Lowest frame level of a round indoor robot. Datum: midway between the drive wheels; x across, y rearward, mm.
- Carries a plastic pan underneath, flat over 414 diameter; its M4 screws are at (±125, −145), (±172, ±92), (±84, 178).
- Columns with M6 threads: (±58, −142), (±105, 150), (133, 140); the last takes 350 N lengthwise, 34 up.
- Rear castor bracket: M5 at (±57, 168), (±57, 190); load 220 N. Castor sweeps radius 35 round (0, 184).
- Battery 170 × 210, central, leaves downward; its plug fills x 46 to 78, to y 147. Hatch: M5 at (±97, ±85). Strap: M5 at (±18, ±120).
- Side brackets: M4 at radii 179 and 191, 55° either side of the nose.
- Wheels 140 × 43 at x ±188 swing 8 fore and aft.
- A moving arm dips ahead of y −170; its castor ahead of −146, within 33 of centre; its screw heads at (±103, −141).
- 1,000 a year.

Almost everything here is a hole or a notch at a given place, so I cut the plate by laser from 6 mm mild steel S235 and powder coat it. At this thickness the M4 and M5 screws thread straight into it, without nuts; only the columns get 6.6 mm clearance holes.

The outline is a disc of 206 mm radius, 1 mm inside the pan's flat floor. Wheels and rear castor get notches open to the edge. The front is cut off at y −168 and notched to −143, where the arm dips, with two 14 mm holes for its screws. The battery's opening is 172 × 212 mm, with a bay for the plug.

The push on the fifth column sets the worst bending: 350 N × 34 mm = 12 N m. Across that column about 64 mm of plate is left beside the plug bay: 64 × 6² / 6 = 384 mm³, so 31 MPa. The castor's load gives less.

The part in FreeCAD (millimetres):

```python
"""Bottom plate."""

import math
import FreeCAD as App
import Part
from FreeCAD import Vector

PAN = 3.5  # wall of the skirt
SKIRT_Z = 33
SKIRT_SCREW_TURN = 55
WHEEL_WELL = (158, 215, 156)  # inner and outer side, length
CASTOR_Y = 184
CASTOR_WELL = 37
CASTOR_H = 56
ROCKER_SWING = 6
PILLOW_H = 19
SPRING_X = 103
SPRING_Y = -150
DAMPER_X = 133
DAMPER_Y = (45, 140)
PLATE_R = 206
PLATE_T = 6
POST_L = 120
PLATE_Z = SKIRT_Z + PAN
PLATE_TOP = PLATE_Z + PLATE_T
DECK_Z = PLATE_TOP + POST_L
FRONT_POST, REAR_POST, PLATE_NOSE = (58, -142), (105, 150), (-168, -143)  # the plate ends, and is notched, where the rocker dips
PAN_SCREW_AT = [(125, -145), (172, -92), (172, 92), (84, 178)]
CASTOR_FOOT_X = 57
CASTOR_FOOT_Y = (168, 190)
SKIRT_FOOT_R = (179, 191)
BATTERY_WAY = (62, 158)
BATTERY = (170, 210, 105)
STRAP_SCREWS = (36, 240)
HATCH_SCREWS = (194, 170)
PLUG_BAY = (36, 45)
SIDES = (-1, 1)
CLEAR = {3: 3.4, 4: 4.5, 5: 5.5, 6: 6.6, 10: 10.5}  # clearance holes for metric screws


def tan(degrees):
    return math.tan(math.radians(degrees))


def polar(r, degrees):
    return r * math.cos(math.radians(degrees)), r * math.sin(math.radians(degrees))


def both(x, y):
    return [(-x, y), (x, y)]


def four(x, y):
    return both(x, -y) + both(x, y)


def grid(centre, across, along):
    return [(centre[0] + x, centre[1] + y) for x, y in four(across / 2, along / 2)]


POSTS = both(*FRONT_POST) + both(*REAR_POST)
PAN_SCREWS = [p for at in PAN_SCREW_AT for p in both(*at)]
CASTOR_FEET = [p for y in CASTOR_FOOT_Y for p in both(CASTOR_FOOT_X, y)]
ROCKER_Z = DECK_Z - PILLOW_H
DAMPER_STUD, DAMPER_POST = [[(DAMPER_X, y)] for y in DAMPER_Y]


def rounded_box(x, y, across, along, r):
    """A block as thick as the plate, centred on x, y, with rounded upright edges."""
    box = Part.makeBox(across, along, PLATE_T, Vector(x - across / 2, y - along / 2, 0))
    return box.makeFillet(r, [e for e in box.Edges if e.BoundBox.ZLength > PLATE_T / 2])


def plug_bay(grow):
    """Room behind the battery for its plug and the bend of its leads."""
    return rounded_box(BATTERY_WAY[0], BATTERY[1] / 2, PLUG_BAY[0] + 2 * grow, 2 * (PLUG_BAY[1] + grow), 4 + grow)


def holes(*patterns):
    """The holes of a plate: pairs of a diameter and its places."""
    return [Part.makeCylinder(d / 2, PLATE_T, Vector(x, y, 0)) for d, places in patterns for x, y in places]


SKIRT_FEET = [polar(r, side * SKIRT_SCREW_TURN - 90) for side in SIDES for r in SKIRT_FOOT_R]
STRAP_FEET, HATCH_FEET = grid((0, 0), *STRAP_SCREWS), grid((0, 0), *HATCH_SCREWS)

inner, _, length = WHEEL_WELL
wells = [rounded_box(side * (inner + 50), 0, 100, length, 12) for side in SIDES]
castor = Part.makeCylinder(CASTOR_WELL, PLATE_T, Vector(0, CASTOR_Y, 0)).fuse(
    Part.makeBox(2 * CASTOR_WELL, 50, PLATE_T, Vector(-CASTOR_WELL, CASTOR_Y, 0))
)
nose = Part.makeBox(2 * PLATE_R, 100, PLATE_T, Vector(-PLATE_R, PLATE_NOSE[0] - 100, 0))

plate = Part.makeCylinder(PLATE_R, PLATE_T)
for tool in wells + [castor, nose]:
    plate = plate.cut(tool)
rim = [e for e in plate.Edges if abs(math.hypot(e.CenterOfMass.x, e.CenterOfMass.y) - PLATE_R) < 0.01]
plate = plate.makeFillet(4, rim)

plate = plate.cut(rounded_box(0, PLATE_NOSE[0], 2 * CASTOR_WELL + 2, 2 * (PLATE_NOSE[1] - PLATE_NOSE[0]), 10))
plate = plate.cut(rounded_box(0, 0, BATTERY[0] + 2, BATTERY[1] + 2, 3))  # the battery comes out downward, with its plug
plate = plate.cut(plug_bay(0))
plate = plate.cut(holes((CLEAR[6], POSTS + DAMPER_POST), (5, CASTOR_FEET + STRAP_FEET + HATCH_FEET), (4, PAN_SCREWS + SKIRT_FEET)))
spring_screws = both(SPRING_X, SPRING_Y + (ROCKER_Z - CASTOR_H) * tan(ROCKER_SWING))
plate = plate.cut(holes((14, spring_screws)))  # the screws under the spring guides dip into these

result = plate
Part.show(result)
```
